Three of these go on each wheeled outdoor grill: one on each of the two lifting handles and one on the crank that raises the grate. Each sits on a 16 mm steel rod between a flat steel face and an end cap, which will be made to the grip's diameter; the two faces are 165 mm apart on the handles and 166 mm apart on the crank, where the grip must spin freely in the hand. A lifting handle carries about 275 N, the crank about 110 N, in rain, sun and fat, beside hot metal, and 450 are needed a year.

The hand needs something that stays cool and turns easily on a plain rod. I choose oiled ash, turned with the grain along the axis.

- **Length:** 165 mm fills the lifting handle and leaves 1 mm of end play on the crank. One piece then serves all three places.
- **Bore:** 16.5 mm gives 0.5 mm of running clearance, so the wood can swell a little without seizing. At ten diameters long, it is drilled from both ends.
- **Outside:** 45 mm fills the hand and leaves 14 mm of wood around the bore. The pressure on the rod is only 275 / (16.5 x 165) = 0.1 MPa.
- **Edges:** a 1 mm chamfer on both outer edges keeps them from splintering against the steel faces.

CAD program (CadQuery, mm):

```python
"""Grip."""

import cadquery as cq

GRIP_D = 45
GRIP_L = 165
ROD_D = 16
GRIP_PLAY = 0.5

grip = (
    cq.Workplane("XY")
    .circle(GRIP_D / 2)
    .extrude(GRIP_L)
    .edges("%CIRCLE")
    .chamfer(1)
    .faces(">Z")
    .workplane()
    .hole(ROD_D + GRIP_PLAY)
)

result = grip
```
